- Joins a landing leg to the underside of a drone's frame, at the front left and, turned round, at the rear right.
- Origin: where the leg's axis meets the flat mounting face. x runs across the aircraft, y along the beam, z up.
- The leg is a 28 mm tube. It heads along (-0.072, -0.469, -0.880), and its end stops 12 mm from the origin.
- An M5 x 45 bolt with a lock nut crosses the tube 42 mm down the axis, along (-0.997, 0, 0.082).
- Two M6 screws come down through the frame at x = 0, y = +41 and -35, and reach 9 mm below the face.
- Worst landing: the loaded aircraft's 687 N on this leg, up to 100 mm fore or aft of the socket, so 69 N m.
- Mud, water and pesticide.
- Quantity: 6,000 a year.

The leg leans two ways from a flat face, which would waste most of a milled billet. At 6,000 a year I forge it in 6061-T6 with 3° of draft, then machine the face, the bore and the holes.

The sleeve is 35 mm outside and bored 28.3 mm, so a drawn tube slides in. Its section modulus is about 2,400 mm³, and 69 N m makes 29 MPa. The socket grips 46 mm of tube. Above the tube's end nearly 4 mm of metal remains under the mounting face.

The flange is 11 mm thick, so the screws engage 9 mm, one and a half diameters. Bosses on both sides give the cross bolt flat seats 38 mm apart. That bolt lies near the neutral axis of the fore-and-aft bending, so its hole costs little strength. A 0.9 mm chamfer at the mouth leads the tube in.

CAD program (FreeCAD, mm):

```python
"""Left leg socket."""

import math

import FreeCAD as App
import Part
from FreeCAD import Vector

SIDES = (1, -1)
FORGE_DRAFT = 3
BEAM_BOLTS_Y = (255, 331)
LEG_D = 28
LEG_Y = 296
LEG_RAKE = 28
LEG_SPLAY = 4.7
TUBE_PLAY = 0.3  # of a drawn tube in its socket
LEG_SEAT = 12
LEG_BOLT = 42
LEG_SLEEVE = 58


def oblong(x, y0, y1, z0, z1, radius):
    """A rounded rectangle across the x axis."""
    centres = [(y1 - radius, z1 - radius), (y0 + radius, z1 - radius),
               (y0 + radius, z0 + radius), (y1 - radius, z0 + radius)]
    arcs = []
    for k, (y, z) in enumerate(centres):
        turns = [math.radians(90 * k + a) for a in (0, 45, 90)]
        arcs.append(Part.Arc(*[Vector(x, y + radius * math.cos(a), z + radius * math.sin(a)) for a in turns]))
    edges = []
    for arc, following in zip(arcs, arcs[1:] + arcs[:1]):
        edges += [arc.toShape(), Part.LineSegment(arc.EndPoint, following.StartPoint).toShape()]
    return Part.Wire(edges)


def parted(y0, y1, z0, z1, radius, half, draft):
    """A rounded bar extruded both ways from a parting plane, with draft."""
    sections = []
    for x in (-half, 0, half):
        inset = abs(x) * math.tan(math.radians(draft))
        sections.append(oblong(x, y0 + inset, y1 - inset, z0 + inset, z1 - inset, radius - inset))
    return Part.makeLoft(sections, True, True)


def make_right_leg_socket():
    """Front right and rear left."""
    splay = App.Rotation(Vector(0, 1, 0), -LEG_SPLAY)
    rake = math.radians(LEG_RAKE)
    way = splay.multVec(Vector(0, -math.sin(rake), -math.cos(rake)))
    across = splay.multVec(Vector(1, 0, 0))

    sleeve_r = 17.5
    sleeve = Part.makeCylinder(sleeve_r, LEG_SLEEVE + 8, way * -8, way)
    sleeve = sleeve.fuse(Part.makeCone(sleeve_r, 0, 3, way * LEG_SLEEVE, way))
    sleeve = sleeve.common(Part.makeBox(100, 130, 86, Vector(-50, -80, -90)))

    bar = parted(-44, 52, -11, 3.5, 2, 18.8, FORGE_DRAFT)
    bar = bar.rotated(Vector(0, 0, 0), Vector(0, 1, 0), -LEG_SPLAY)

    boss_r = 17 / 2
    bosses = [Part.makeCone(boss_r, boss_r - 19 * math.tan(math.radians(8)), 19, way * LEG_BOLT, across * s)
              for s in SIDES]
    part = sleeve.multiFuse([bar] + bosses).removeSplitter()

    # Rounds the inside corners, where the bar and the bosses meet the sleeve
    corners = [e for e in part.Edges
               if all(abs(v.Point.cross(way).Length - sleeve_r) < 0.01 for v in e.Vertexes)
               and not isinstance(e.Curve, (Part.Line, Part.Circle))]
    part = part.makeFillet(1, corners)

    part = part.cut(Part.makeBox(100, 130, 20, Vector(-50, -60, 0)))

    # The leg's socket, with its chamfered mouth
    leg_r = (LEG_D + TUBE_PLAY) / 2
    part = part.cut(Part.makeCylinder(leg_r, LEG_SLEEVE + 4 - LEG_SEAT, way * LEG_SEAT, way))
    part = part.cut(Part.makeCone(leg_r, leg_r + 1.5, 1.5, way * (LEG_SLEEVE - 0.5), way))

    part = part.cut(Part.makeCylinder(5.5 / 2, 39, way * LEG_BOLT + across * 19, across * -1))

    # A tapped hole is drawn at the thread's major diameter
    for y in BEAM_BOLTS_Y:
        part = part.cut(Part.makeCylinder(6 / 2, 13, Vector(0, LEG_Y - y, 0), Vector(0, 0, -1)))
    return part


piece = make_right_leg_socket()
result = piece.mirror(Vector(0, 0, 0), Vector(1, 0, 0))
Part.show(result)
```
